Five places in the lid mechanism of a delivery robot need a fork for a pin: two hinges, the feet of two lid rams, and the latch. From its mounting face as datum, the pin's axis is 41 mm away in every place. Two M4 screws come through the mounting plate, 16 mm apart along the pin's direction, and reach 7 mm into the fork. The hinge arms are 4 mm thick with 11 mm radius round the pin and swing 80 degrees; the rams' eyes are 4.6 mm thick. Both use bought 6 mm clevis pins with 28 mm grip. The latch's own pin has a 6.03 mm shank that is pressed in, and is loaded with 270 N some 24 mm outside the fork. A ram pushes with up to 600 N. It is damp there. 400 a year.

Five places could mean three different forks, but one pattern gives a single set-up and 400 pieces a year. I mill it from 6061.

The bought pin's grip fixes the width at 28 mm. A 5 mm slot takes both the arms and the eyes, and leaves two cheeks of 11.5 mm. The M4 holes fall near the middle of the cheeks, threaded 9 mm deep for 7 mm of screw.

The thick cheeks pay off at the latch. There the pin sticks out to one side, and its 270 N tries to lever it out of the bore; the long grip keeps the forces on the bore low. The bore is reamed to 6 H7 in every fork: the bought pins slide in, and the latch pin's shank is held by 0.018 to 0.03 mm of interference. A ram's 600 N gives only 600 / (6 x 23) = 4.3 MPa under the pin.

The slot's bottom lies 27 mm from the pin, so an arm's 11 mm end has room in any position. The block is 16 mm thick and ends 9 mm past the pin, with chamfered corners.

The part in build123d (millimetres):

```python
"""Clevis."""

import math
from build123d import *

SIDES = (-1, 1)  # left, right
CORNERS = [(end, side) for end in (-1, 1) for side in SIDES]
PITCH = {3: 0.5, 4: 0.7, 5: 0.8, 6: 1, 8: 1.25, 10: 1.5, 16: 1.5, 20: 1.5}
LEAD_IN = 0.4
BEAM_T = 10
FRAME_Z = 681
HINGE_Z = 630
CLEVIS_W = 28
CLEVIS_T = 16
CLEVIS_NOSE = 9
CLEVIS_SLOT = 5
CLEVIS_ROOT = 14
CLEVIS_HOLES = 16
CLEVIS_THREAD = 9
PIN_D = 6
CLEVIS_H = FRAME_Z - BEAM_T - HINGE_Z
UP = (0, 0, 1)
DOWN = (0, 0, -1)


def at(point, z_dir=UP, x_dir=None):
    return Plane(point, x_dir or ((0, 1, 0) if abs(Vector(z_dir).X) > 0.9 else (1, 0, 0)), z_dir).location


def pattern(length, width):
    return sorted({(i * length / 2, k * width / 2) for i, k in CORNERS})


def turned(*outline, edge=LEAD_IN):
    """A body revolved about z from (diameter, z) corners, listed outward and up; square outer corners are chamfered."""
    points = [Vector(d / 2, z) for d, z in outline]
    legs = [(b, b - a, c - b) for a, b, c in zip(points[-1:] + points, points, points[1:] + points[:1])]
    broken = [b for b, u, v in legs if b.X > 0 and u.cross(v).Z > 0 and abs(u.dot(v)) < 1e-6 and min(u.length, v.length) > edge]
    with BuildPart() as body:
        with BuildSketch(Plane.XZ) as half:
            Polygon(*points, align=None)
            if edge:
                chamfer([v for v in half.vertices() if Vector(v) in broken], edge)
        revolve(axis=Axis.Z)
    return body.part


def blind(diameter, depth, drill, drilled, point=118):
    """What a tapped or reamed blind hole takes away below z = 0, with its drill's point."""
    tip = drilled + drill / 2 / math.tan(math.radians(point / 2))
    return turned((0, -tip), (drill, -drilled), (drill, -depth), (diameter, -depth), (diameter, 0), (0, 0), edge=0)


def tapped(size, depth):
    return blind(size, depth, size - PITCH[size], depth + 3 * PITCH[size])


def clevis_outline(slotted=True):
    with BuildSketch() as outline:
        Rectangle(CLEVIS_W, CLEVIS_H + CLEVIS_NOSE, align=(Align.CENTER, Align.MIN))
        chamfer(outline.vertices().group_by(Axis.Y)[-1], 1)
        if slotted:
            with Locations((0, CLEVIS_ROOT + CLEVIS_H / 2)):
                SlotOverall(CLEVIS_H, CLEVIS_SLOT, rotation=90, mode=Mode.SUBTRACT)
    return outline.sketch


with BuildPart() as clevis:
    extrude(Plane.YZ * clevis_outline(), amount=CLEVIS_T / 2, both=True)
    with Locations(at((0, 0, CLEVIS_H), (0, 1, 0))):
        Hole(PIN_D / 2)
    with Locations(*[at(hole, DOWN) for hole in pattern(0, CLEVIS_HOLES)]):
        add(tapped(4, CLEVIS_THREAD), mode=Mode.SUBTRACT)

result = clevis.part
```
